- A blue-grey centre panel for a toy drone's remote control, between the two thumb sticks.
- Datum: midpoint between the sticks, y away from the user, z from the remote's back.
- Opening in the top shell: 34.9 mm wide up to y −8.8, 24.5 mm from y −2.5 to 12.6, 35.7 mm beyond y 16. It runs out through the near edge (y −22.5) and far edge (y 24.3), down to the lower shell's rim at z 12.6.
- A bridge of the top shell crosses under it from y −18.5 to 20.9, top at z 21.2, 1.2 mm thick. It has 1.85 mm holes at (±8, −14) and (±8, 16).
- The shell's face beside it is at z 22. Keys and lamps stand next to the narrow part.
- Hands press and rub it; it is never removed.
- One per remote, 200,000 remotes a year.

The second colour calls for a separate piece, and the open edges of the shell mean that it must also close the remote's front and back. So the panel is an ABS injection moulding that lies flat on the bridge and turns down at both ends into skirts that reach the lower shell's rim.

Over the bridge it is 1.3 mm thick, with its top at z 22.5, 0.5 mm above the shell's face. The bridge carries the pressure of the hands. A bevel round the top softens the step under the fingers.

Its outline is 24 mm wide at the waist, to leave room for keys and lamps, and about 35 mm at both ends. Rounded corners follow the opening.

Four 1.6 mm pegs with tapered tips enter the 1.85 mm holes and are cemented. They all point down, as the skirts do, so the panel goes on in one straight push and the mould needs no slides. The recess under the panel is 39.7 mm long, which leaves 0.15 mm of play at each end of the 39.4 mm bridge. If it were exactly as long as the bridge, a panel moulded slightly short would jam before it lies flat. A notch 7 mm wide marks the far edge.

The model, in CadQuery:

```python
"""Remote panel."""

import cadquery as cq

PEG = 1.6
REMOTE_FAR, REMOTE_NEAR = 24.3, -22.5          # the far and near edges, straight across the panel
REMOTE_H, REMOTE_SEAM, REMOTE_BEVEL = 22, 12.6, 2.2
FACET_LOW, FACET_LEAN = 17, 30                 # the top's near edge is one long facet
REMOTE_WALL, REMOTE_ROOF = 1.5, 20
PANEL = [(17.2, -26), (17.2, -8.8), (12, -2.5), (12, 12.6), (17.6, 16), (17.6, 28)]
PANEL_TOP, PANEL_SEAT, PANEL_BEVEL = 22.5, 21.2, 1.3
PANEL_CORNER, PANEL_NOTCH = 1.5, (7, 21.9, 20.9)        # radius at shoulders; width, inner end and floor of the notch in its far edge
PANEL_PEGS = [(8, -14), (8, 16)]
BRIDGE_PLAY = 0.15                             # at each end of the bridge, so that a short panel still lies flat


def both_sides(half):
    """The whole outline, anticlockwise, from its right half."""
    return [*half, *[(-x, y) for x, y in reversed(half)]]


def pairs(points):
    return [(side * x, y) for x, y in points for side in (1, -1)]


def rectangle(x0, x1, y0, y1):
    return [(x0, y0), (x1, y0), (x1, y1), (x0, y1)]


def set_in(points, by, z):
    """An anticlockwise polygon at height z, with every side moved inward."""
    corners = [cq.Vector(x, y, z) for x, y in points]
    normals = [cq.Vector(0, 0, 1).cross((b - a).normalized()) for a, b in zip(corners, corners[1:] + corners[:1])]
    moved = [p + (m + n) * (by / (1 + m.dot(n))) for p, m, n in zip(corners, normals[-1:] + normals[:-1], normals)]
    return cq.Wire.makePolygon(moved, close=True)


def prism(points, *levels):
    """A drafted prism on a polygon. Each level is a height, and how far the sides stand in there."""
    return cq.Workplane(obj=cq.Solid.makeLoft([set_in(points, by, z) for z, by in levels], True))


def peg(tip, root):
    """A peg with a lead-in, hanging from root down to tip."""
    return (
        cq.Workplane("XZ")
        .polyline([(0, tip), (PEG / 2 - 0.25, tip), (PEG / 2, tip + 0.3), (PEG / 2, root), (0, root)])
        .close()
        .revolve(360, (0, 0, 0), (0, 1, 0))
    )


def remote_skin(face, wall=0.0):
    """The top half around the panel, from the seam to the face at that height, with a bevel at the face; with a wall, the room in it."""
    bevel = REMOTE_BEVEL - 0.6 * wall
    levels = [(REMOTE_SEAM, wall), (face - bevel, wall + 0.25), (face, wall + 0.25 + bevel)]
    near = [(REMOTE_NEAR + by, z) for z, by in levels]
    far = [(REMOTE_FAR - by, z) for z, by in reversed(levels)]
    facet = (
        cq.Workplane("XY")
        .box(120, 20, 6, centered=(True, True, False))
        .translate((0, 0, -wall))
        .rotate((0, 0, 0), (1, 0, 0), 90 - FACET_LEAN)
        .translate((0, REMOTE_NEAR, FACET_LOW))
    )
    return cq.Workplane("YZ").polyline(near + far).close().extrude(20, both=True).cut(facet)


def panel_section(z, by):
    """The panel's outline at height z, with round shoulders."""
    outline = set_in(both_sides(PANEL), by, z)
    shoulders = [v for v in outline.Vertices() if abs(v.X) > 15 and -15 < v.Y < 20]
    return outline.fillet2D(PANEL_CORNER, shoulders)


def panel_prism(*levels):
    """A drafted prism on the panel's outline, with round shoulders."""
    return cq.Workplane(obj=cq.Solid.makeLoft([panel_section(z, by) for z, by in levels], True))


def panel_bridge(play=0.0):
    """The part of the top shell that runs under the panel; with play, the recess for it."""
    return prism(rectangle(-20, 20, REMOTE_NEAR + 4, REMOTE_FAR - 3.4), (REMOTE_ROOF - 0.5, -play), (PANEL_SEAT, 0.05 - play))


def make_remote_panel():
    width, end, floor = PANEL_NOTCH
    panel = (
        remote_skin(PANEL_TOP)
        .intersect(panel_prism((REMOTE_SEAM, 0), (REMOTE_H - 0.1, 0.15), (PANEL_TOP + 0.05, PANEL_BEVEL)))
        .cut(remote_skin(REMOTE_ROOF, REMOTE_WALL))
        .cut(panel_bridge(BRIDGE_PLAY))
        .cut(prism(rectangle(-width / 2, width / 2, end, end + 5), (floor, 0), (PANEL_TOP + 0.1, -0.3)))
    )
    for x, y in pairs(PANEL_PEGS):
        panel = panel.union(peg(REMOTE_ROOF - 0.4, PANEL_SEAT + 0.1).translate((x, y, 0)))
    return panel


result = make_remote_panel()
```
